On each side of a glass lifter two level steel plates, 20 mm thick, 250 mm wide at the root and 51 mm apart, stick out from the chassis and clasp a support leg; this part must make the two bend as one. Measured from the chassis side and from the plates' front edge, the leg levers the upper plate upward with 28.9 kN at 204 mm out, its front face comes no closer to the front edge than 35 mm within the first 161 mm, and a 16 mm upright stop bar stands 169 mm out and 21 mm back. The place is open to rain and mud, and 120 a year are wanted.

Left to itself, the upper plate would carry 28.9 kN x 204 mm = 5.9 kN m on a section of 16.7 cm³, about 350 MPa, and yield. An upright plate between the two turns them into the flanges of one deep section.

I cut it by laser from 10 mm S355, the same steel as the plates it is welded to. It is a plain rectangle, 51 mm high to fill the gap and 161 mm long, from the chassis side to the stop bar. Over 51 x 10 mm the 28.9 kN makes a shear of 57 MPa.

It stands in line with the stop bar, 21 mm behind the front edge. That leaves about 8 mm to the working leg, which folds away to the rear and never comes nearer.

CAD program (FreeCAD, mm):

```python
"""Leg web, drawn lying flat. x runs outward from the machine's middle, with the chassis side at 300; y is the height above the ground, with the lower plate's top at 150; z is the thickness. Only LEGS and LEG_STOPS are seen from above, with y toward the machine's rear."""

import math
import FreeCAD as App
import Part
from FreeCAD import Vector

FRONT_LEG_ANGLE, REAR_LEG_ANGLE = -32, 27
PLATE = 10
HALF = 300
FLOOR_TOP = 150
STOP_D = 16
LEG = 50
LEGS = {"front": (410, 322, FRONT_LEG_ANGLE, 780), "rear": (340, 400, REAR_LEG_ANGLE, 680)}  # pivot x, y, angle, pivot to foot
LEG_BRACKET_Z = FLOOR_TOP + LEG + 1


def polar(r, angle, about=(0, 0)):
    return about[0] + r * math.cos(math.radians(angle)), about[1] + r * math.sin(math.radians(angle))


LEG_STOPS = [polar((LEG + STOP_D) / 2, leg[2] - 90, polar(along, leg[2], leg[:2])) for leg, along in zip(LEGS.values(), (90, 22))]

end = LEG_STOPS[0][0] - STOP_D / 2
result = Part.makeBox(end - HALF, LEG_BRACKET_Z - FLOOR_TOP, PLATE, Vector(HALF, FLOOR_TOP, 0))
Part.show(result)
```
